To light a gas stove, a piezo crystal needs a blow of about 45 mJ, and this sliding part delivers it. Measured along its axis from the crystal's strike pad, two guide plates 1.5 mm thick with 5.2 mm holes begin at 33 and 53 mm. A coil spring of 5.8 mm bore and 7.2 mm outside pushes the part toward the pad; it bears on the first guide and on the part at 18.5 mm, with 5.7 N at rest and 12 N drawn back. A pawl 2 mm thick catches the part 11.5 mm from the pad, pulls it back about 5 mm and slips off. The pawl swings about an axis 17.5 mm to one side, 9 mm along from the pad, and reaches 14.8 mm from it. Its plane shifts with the knob, covering from 2 mm on one side of the hammer's axis to 3.5 mm on the other. Design for 10,000 blows, 100,000 parts a year.

The pawl meets this part at different heights, so the catch is a round collar, which also works however the hammer turns in its guides. At 10 mm across it still reaches 3.6 mm toward the pawl at 3.5 mm off its axis. On the collar's front, 2.5 mm further from the pad than the pawl's centre of swing, that point lies 14.2 mm from the centre, inside the 14.8 mm reach.

The collar runs from 11.5 to 18.5 mm, so its front takes the pawl and its back the spring. Behind it a 5 mm tail carries the spring and runs in both guides, ending 1.5 mm past the second at rest. A 4 mm nose strikes the pad.

The volume is 1.43 cm³, so the hammer weighs 11 g and lands at about 2.8 m/s.

A rod with one collar suits cold heading: C10C steel, the ends extruded and the collar upset. Case hardening protects the nose and the collar's edge; zinc plating follows.

CAD program (CadQuery, mm):

```python
"""Hammer, its axis along z; at rest the crystal's strike pad is at z = -9."""

import cadquery as cq

HAMMER_D, COLLAR_D, COLLAR_X, NOSE_X, TAIL_X = 5, 10, (2.5, 9.5), -9, 47


def hammer_outline():
    r, (front, back) = HAMMER_D / 2, COLLAR_X
    return [(0, NOSE_X), (2, NOSE_X, 0.5), (2, front, 0.4), (COLLAR_D / 2, front, 0.2), (COLLAR_D / 2, back, 0.5), (r, back, 0.3), (r, TAIL_X, 0.5), (0, TAIL_X)]


def circle_at(radius, z):
    """A test for the circular edge of a given radius and height."""
    return lambda e: (
        e.geomType() == "CIRCLE"
        and abs(e.radius() - radius) < 1e-4
        and abs(e.Center().z - z) < 1e-4
    )


corners = hammer_outline()

solid = (
    cq.Workplane("XZ")
    .polyline([c[:2] for c in corners])
    .close()
    .revolve(360, (0, 0, 0), (0, 1, 0))
)
for x, y, radius in (c for c in corners if len(c) == 3):
    solid = solid.edges().filter(circle_at(x, y)).fillet(radius)

result = solid
```
